In a robot arm's turret, two M3 x 10 screws draw a 4 mm upright plate against a tapped wall. This piece lies under their heads, on the plate's outer face, and stands on the turret's floor. Measured from the turning axis, the screws are 12 mm in front and 8.5 mm behind, both 5.3 mm above the floor. A servo's case lies 4.25 mm behind the far face of the plate, and the screw tips must not touch it, yet need at least 3 mm of thread. The floor has a round opening, which at the plate's outer face reaches 7.1 mm to either side of the axis; a fixed clamp rises 1.2 mm above the floor inside it. The turret needs one, so 1,000 a year.

Thickness is the main decision here. A 10 mm screw less 4 mm of plate and 2.5 mm of strap leaves 3.5 mm in the thread, and its tip stops 0.75 mm short of the servo. With no strap the tip would run into the case.

It is a flat piece of 2.5 mm 5052-H32, laser-cut, 30 mm long and 8.7 mm high, with two 3.2 mm holes. One piece under both heads spreads their pull along the plate.

The lower edge stands on the floor at both ends. Between them an arch 14.6 mm wide and 2.3 mm high spans the floor's opening and clears the fixed clamp by 1.1 mm.

The model, in build123d:

```python
"""Carrier strap. Stands on the floor outside the carrier, under the two screws that draw the carrier to the shelf; its thickness keeps their tips off the base servo. x runs to the rear from the turning axis; z runs up from the bench, 34.3 mm below the floor's upper face."""

import math
from build123d import *

PLATE = 4
FRAME_SHEET = 2.5
THICK_SHEET = 3
M2, M25, M3, M4 = 2, 2.5, 3, 4  # tapped holes; in 2 mm sheet, which strips first, M3 takes 0.4 N m and M4 0.7 N m
FREE = {M2: 2.2, M25: 2.7, M3: 3.2, M4: 4.3}  # clearance holes
SLEW_OD = 47
SLEW_W = 7
BASE_H = 20
HUB_POST = 3
HUB_Z = BASE_H + HUB_POST
HUB_FLANGE = (38.6, 2.5)  # diameter, height
SLEW_Z = HUB_Z + HUB_FLANGE[1]
SLEW_TOP = SLEW_Z + SLEW_W
SLEW_SEAT = (SLEW_OD + 0.04, 0.7)  # diameter and depth of the outer ring's seat under the floor
FLOOR_Z = SLEW_TOP - SLEW_SEAT[1]
FLOOR_TOP = FLOOR_Z + FRAME_SHEET
CARRIER_R = -14.5  # y of each plate's right (R) or left (L) face
CARRIER_L = CARRIER_R - PLATE
FLANGE_SCREWS = [(-12, 39.6), (8.5, 39.6)]
CLAMP_ROOM = SLEW_TOP + THICK_SHEET + 1.1  # what stands on the floor stays above this, over the hub's clamp and screws
STRAP = [(-17.3, FLOOR_TOP, 0.5), (-7.3, FLOOR_TOP, 0.5), (-7.3, CLAMP_ROOM, 1), (7.3, CLAMP_ROOM, 1), (7.3, FLOOR_TOP, 0.5), (12.7, FLOOR_TOP, 0.5), (12.7, 43, 1.5),
         (-16, 43, 1), (-17.3, 38.5, 1)]


def outline(rows):
    """A closed outline through the rows, each corner rounded to its radius."""
    points = [Vector(*row[:2]) for row in rows]
    corners = []
    for k, row in enumerate(rows):
        p, before, after = points[k], points[k - 1] - points[k], points[(k + 1) % len(rows)] - points[k]
        a, b = before.normalized(), after.normalized()
        half = math.acos(max(-1, min(1, a.dot(b)))) / 2
        if len(row) < 3 or half > 1.55:
            corners.append((p, None, p))
            continue
        run = min(row[2] / math.tan(half), 0.48 * before.length, 0.48 * after.length)
        corners.append((p + a * run, p + (a + b).normalized() * run * (1 - math.sin(half)) / math.cos(half), p + b * run))
    edges = []
    for (start, middle, end), following in zip(corners, corners[1:] + corners[:1]):
        if middle is not None:
            edges.append(Edge.make_three_point_arc(start, middle, end))
        edges.append(Edge.make_line(end, following[0]))
    face = Face(Wire(edges))
    return face if face.normal_at().Z > 0 else -face


def side(y):
    """The sketch plane of a side plate whose right face lies at y."""
    return Plane.XZ.offset(-y)


def holes(points, diameter):
    with Locations(*points):
        Circle(diameter / 2, mode=Mode.SUBTRACT)


with BuildPart() as strap:
    with BuildSketch(side(CARRIER_L)):
        add(outline(STRAP))
        holes(FLANGE_SCREWS, FREE[M3])
    extrude(amount=FRAME_SHEET)

result = strap.part
```
